- Closes the tail of a quadcopter's battery box, matching its painted skin. 100,000 a year.
- Datum: the hinge axis. "In" is toward the pack, "out" toward the box's flat face, 44 mm out.
- Hinge: steel pin, 2 x 26 mm. The body stops the door at 105 degrees with an edge that presses on it at a lever of 3.2 mm about the axis.
- Opening: full box width (53 mm) beyond 37 mm out, up to 22.4 mm in; 38.5 mm wide from 14.3 to 37 mm out; 17.5 mm wide down to the hinge.
- Pack: rear face 21.5 mm in, from 15.5 to 35.5 mm out, 35 mm wide. It must not slide back.
- Battery plug: 10.8 mm in, on the middle, up to 23.5 mm out. From it a 2.3 mm lead arches to each side: 32.6 mm out at its top, 9.4 mm from the middle, and at most 30.3 mm out beyond 15 mm from the middle.
- Latch axis 12.5 mm in: stem 5 mm, knob seat 42.9 mm out. A cam (hub 10 mm, arm 8 mm wide, reaching 14.1 mm from the axis, with a hook at its end up to 42.3 mm out) has its outer face at 40.2 and turns 90 degrees, from pointing in when shut to pointing sideways (+y in the program). An O-ring of 1.5 mm cord on the stem needs a 1.2 mm gap.
- Load: 20 N on the open door.

The door continues a painted shell, so it is ABS, injection moulded with a 1.3 mm wall and 0.25 mm gaps.

The open door is the hard case. Its far edge lies 22 mm in and 44 mm out, so 20 N acts there at up to 49 mm, and the stop takes it at 3.2 mm: 306 N. A thick spine, 17 mm wide, therefore runs from the knuckle up the back. Solid, it would sink and spoil the paint, so a slide cores five pockets into it, from 3 to 41 mm out, and leaves six ribs. On a 1.3 mm wall a rib should be at most 0.8 mm thick, or the paint shows a sink; four ribs of 1.2 mm would be 0.4 mm too thick. The six are 0.8 mm, and the outer two narrow to 0.6 at the foot, where all six add up to 4.4 mm. The two side ribs are 0.8 mm at the root, with 0.25 degrees of draft: 0.6 degrees would leave only 0.2 mm at their tips. Each of the cam's stops is two ribs, as a solid block of 3 x 4 mm would sink too. Those next to the spine stand in line with its own ribs and are a little thinner, under 0.7 mm, so that the slide can draw between them. Three places stay thicker than the wall: the knuckle, up to 2.7 mm beside its bore; the corner above the pockets, up to 2.4 mm, as the slide must pass under the knob's pad; and the rim of the knob's dish, also up to 2.4 mm. At about twice the wall, all three will sink, more than a rib of 1.2 mm would: the paint is not saved there, and the first painted doors must show how much is seen. Small hollows also remain above the slide, between the spine's corner, the knob's pad and the stop's ribs, where steel would be trapped; before the mould is made, they must be filled level with the pad. The knuckle's outer face is the stop. Its strength, with the pockets this near, still needs a test.

The knob sits in a dish 1.1 mm deep. The pad under it is 1.5 mm thick, which sets the O-ring's 1.2 mm gap to the cam. A pair of ribs beside the pad stops the cam at each end of its quarter turn.

A rib on each side stiffens the door's corner and ends about 0.2 mm behind the pack, which keeps the pack forward.

CAD program (CadQuery, mm):

```python
"""Battery door, placed as in the craft: the hinge axis runs along y at x = -64.8, z = 57; in is +x and out is +z."""

import math
import cadquery as cq

SEAM_Z = 57
WALL = 1.3
PIN_DRAFT = 0.6
BELLY_Z = 101
BOX_HALF, BOX_TAIL_X = 28.4, -66
BOX_TAIL_R, BOX_CORNER_R, BOX_EDGE_R, BOX_DRAFT = 70, 13, 4.5, 3
DOOR_CREASE_X, DOOR_SLOPE = -54.5, 6
DOOR_X = -42.6
DOOR_SKIRT_Z = 94
DOOR_HALF = 19
DOOR_SILL_Z = 71.5
DOOR_TONGUE_HALF = 8.5
HINGE_X, KNUCKLE_D, HINGE_PIN = -64.8, 4, (2, 26)
TONGUE_T = 5.6
SPINE_RIB_T, SPINE_POCKETS, SPINE_POCKET_Z = 0.8, 5, (60, 98)  # thicker ribs would sink the paint
SPINE_PITCH = (2 * DOOR_TONGUE_HALF - SPINE_RIB_T) / SPINE_POCKETS
RIB_DRAFT = 0.25  # for the long ribs, which PIN_DRAFT would make too thin at the tip
LATCH_X, LATCH_DISH_D, LATCH_SEAT_Z, LATCH_PAD_Z = -52.3, 17, 99.9, 98.4
KNOB_D = 9
STEM_D = 5
RING_GAP = 1.2
CAM_T = 2.2
CAM_W = 8
CAM_HUB_D = 10
CAM_Z = LATCH_PAD_Z - RING_GAP - CAM_T
PACK = (85, 35, 20)
PACK_X = -0.8
BAY_FLOOR_Z = 72.5


def slope(degrees):
    return math.tan(math.radians(degrees))


def both_sides(half):
    """The closed outline of which half is given."""
    return [*((r, -s) for r, s in half), *reversed(half)]


def post(d, length, tip, way=(0, 0, 1), draft=PIN_DRAFT):
    """A boss or core pin that is d across at its tip and grows toward its root."""
    return cq.Solid.makeCone(d / 2, d / 2 + length * slope(draft), length, cq.Vector(*tip), cq.Vector(*way))


def prism(outline, root_z, tip_z, draft):
    """A block on an outline, which narrows from its root down to its tip."""
    return (
        cq.Workplane("XY")
        .polyline(outline)
        .close()
        .extrude(root_z - tip_z, taper=draft)
        .mirror("XY")
        .translate((0, 0, root_z))
    )


def block(x0, x1, y0, y1, root_z, tip_z, draft):
    return prism([(x0, y0), (x1, y0), (x1, y1), (x0, y1)], root_z, tip_z, draft)


def box_plan(wall, z):
    """The box's outline at a height, as far inside the seam's outline as the wall says."""
    half, radius = BOX_HALF - wall, BOX_TAIL_R - wall
    middle_x = BOX_TAIL_X + BOX_TAIL_R
    angle = math.asin((BOX_HALF - BOX_CORNER_R) / (BOX_TAIL_R - BOX_CORNER_R))
    corner_x = middle_x - (BOX_TAIL_R - BOX_CORNER_R) * math.cos(angle)
    tail_x, tail_y = middle_x - radius * math.cos(angle), radius * math.sin(angle)
    return (
        cq.Workplane("XY", origin=(0, 0, z))
        .moveTo(60, -half)
        .lineTo(60, half)
        .lineTo(corner_x, half)
        .tangentArcPoint((tail_x, tail_y), relative=False)
        .threePointArc((BOX_TAIL_X + wall, 0), (tail_x, -tail_y))
        .tangentArcPoint((corner_x, -half), relative=False)
        .close()
        .val()
    )


def belly_box(wall=0.0):
    """The battery box, with its round tail, which falls away behind the latch."""
    top_z = BELLY_Z - wall
    top_inset = (top_z - SEAM_Z) * slope(BOX_DRAFT)
    side = (
        cq.Workplane("XZ")
        .polyline([
            (-80, SEAM_Z),
            (70, SEAM_Z),
            (70, top_z),
            (DOOR_CREASE_X, top_z),
            (-80, top_z - (80 + DOOR_CREASE_X) * slope(DOOR_SLOPE)),
        ])
        .close()
        .extrude(40, both=True)
        .edges(cq.selectors.NearestToPointSelector((DOOR_CREASE_X, 0, top_z)))
        .fillet(25 - wall)
    )
    walls = cq.Solid.makeLoft([box_plan(wall, SEAM_Z), box_plan(wall + top_inset, top_z)], True)
    return (
        cq.Workplane(obj=walls)
        .intersect(side)
        .edges()
        .filter(
            lambda edge: edge.BoundingBox().zmin > top_z - 2
            and edge.Center().x < 55
            and (abs(edge.Center().y) > 1 or edge.Center().x < -60)
        )
        .fillet(BOX_EDGE_R - wall)
    )


def door_outline():
    """All of the box's tail that is door."""
    half = [
        (SEAM_Z - 5, DOOR_TONGUE_HALF - 0.2),
        (DOOR_SILL_Z, DOOR_TONGUE_HALF + 0.3),
        (DOOR_SILL_Z, DOOR_HALF),
        (DOOR_SKIRT_Z + 1, DOOR_HALF + 0.5),
    ]
    skirt = (
        cq.Workplane("YZ", origin=(-80, 0, 0))
        .polyline([(y, z) for z, y in both_sides(half)])
        .close()
        .extrude(26)
    )
    return (
        cq.Workplane("XY", origin=(-80, -40, DOOR_SKIRT_Z))
        .box(DOOR_X + 80, 80, 110 - DOOR_SKIRT_Z, centered=False)
        .union(skirt)
    )


def latch_dish():
    return cq.Solid.makeCone(
        KNOB_D / 2 + 1.5, LATCH_DISH_D / 2, BELLY_Z - LATCH_SEAT_Z, cq.Vector(LATCH_X, 0, LATCH_SEAT_Z), cq.Vector(0, 0, 1)
    )


def latch_pad():
    """The pad under the knob's dish, with two ribs as a stop at each end of the cam's quarter turn."""
    near, far, face, back = CAM_HUB_D / 2 + 0.4, CAM_HUB_D / 2 + 3.4, -CAM_W / 2, -CAM_W / 2 - 4
    root_z, tip_z = BELLY_Z - WALL + 0.15, CAM_Z + 0.3
    pad = cq.Workplane(obj=post(LATCH_DISH_D - 1, BELLY_Z - 1.1 - LATCH_PAD_Z, (LATCH_X, 0, LATCH_PAD_Z), draft=25))
    for x in (LATCH_X + near, LATCH_X + far - SPINE_RIB_T):
        pad = pad.union(block(x, x + SPINE_RIB_T, back, face, root_z, tip_z, PIN_DRAFT))
    for y in (1.5 * SPINE_PITCH, 2.5 * SPINE_PITCH):  # in line with the spine's ribs and thinner, so that the slide can draw
        outline = [
            (LATCH_X + back, y - 0.33),
            (LATCH_X + face, y - 0.29),
            (LATCH_X + face, y + 0.29),
            (LATCH_X + back, y + 0.33),
        ]
        pad = pad.union(prism(outline, root_z, tip_z, PIN_DRAFT))
    return pad


def knuckle_core(way):
    """Half of the bore in which the door turns on its pin."""
    return post(HINGE_PIN[0] + 0.12, 50, (HINGE_X, 0, SEAM_Z), (0, way, 0))


def door_rib():
    """Stiffens the door's corner and keeps the battery forward."""
    front_x, foot_z, step_z = PACK_X - PACK[0] / 2 - 0.05, BAY_FLOOR_Z + 1, BAY_FLOOR_Z + 15
    return (
        cq.Workplane("XZ")
        .polyline([
            (-70, foot_z),
            (-60.5, foot_z),
            (-57, step_z),
            (front_x - 0.2, step_z),
            (front_x, BELLY_Z),
            (-70, BELLY_Z),
        ])
        .close()
        .extrude(-DOOR_HALF)
        .intersect(block(-72, 0, 15, 15.8, BELLY_Z, BAY_FLOOR_Z, RIB_DRAFT))
        .intersect(belly_box(WALL / 2))
    )


def door_spine():
    """The knuckle, whose outer face is the stop, and the thick strip that carries it."""
    out_x, in_x, back_x, half = HINGE_X - KNUCKLE_D / 2, HINGE_X + KNUCKLE_D / 2, BOX_TAIL_X + TONGUE_T, DOOR_TONGUE_HALF
    # above the knuckle, it ends in the middle of the door's wall
    outside = (
        cq.Workplane("XZ")
        .polyline([
            (out_x - 1, SEAM_Z + 2.3),
            (HINGE_X + 0.2, SEAM_Z + 6),
            (-55, SEAM_Z + 6),
            (-55, BELLY_Z + 1),
            (out_x - 1, BELLY_Z + 1),
        ])
        .close()
        .extrude(half + 1, both=True)
        .cut(belly_box(WALL / 2))
    )
    return (
        cq.Workplane("XZ")
        .moveTo(out_x, SEAM_Z)
        .threePointArc((HINGE_X, SEAM_Z - KNUCKLE_D / 2), (in_x, SEAM_Z))
        .lineTo(back_x, SEAM_Z + 2)
        .lineTo(back_x + 0.45, BELLY_Z)
        .lineTo(out_x + 0.5, BELLY_Z)
        .close()
        .extrude(half, both=True)
        .cut(outside)
        .intersect(block(-75, -55, -half, half, BELLY_Z, SEAM_Z - KNUCKLE_D, RIB_DRAFT))
    )


def spine_pockets(end_x):
    """The blades of the slide that cores the spine out to the wall and leaves six ribs."""
    low, high = SPINE_POCKET_Z
    return (
        cq.Workplane("YZ", origin=(BOX_TAIL_X + 1, 0, (low + high) / 2))
        .rarray(SPINE_PITCH, 1, SPINE_POCKETS, 1)
        .rect(SPINE_PITCH - SPINE_RIB_T, high - low)
        .extrude(end_x - BOX_TAIL_X - 1, taper=-PIN_DRAFT)
        .intersect(belly_box(WALL + 0.2))
    )


stem_hole = cq.Workplane("XY", origin=(LATCH_X, 0, LATCH_SEAT_Z)).circle(STEM_D / 2 + 0.1).extrude(4, both=True)
rib = door_rib()

door = (
    belly_box()
    .intersect(door_outline())
    .cut(belly_box(WALL))
    .union(door_spine())
    .cut(spine_pockets(BOX_TAIL_X + TONGUE_T + 1))
    .union(latch_pad())
    .union(rib)
    .union(rib.mirror("XZ"))
    .cut(latch_dish())
    .cut(stem_hole)
    .cut(knuckle_core(1))
    .cut(knuckle_core(-1))
)

result = door
```
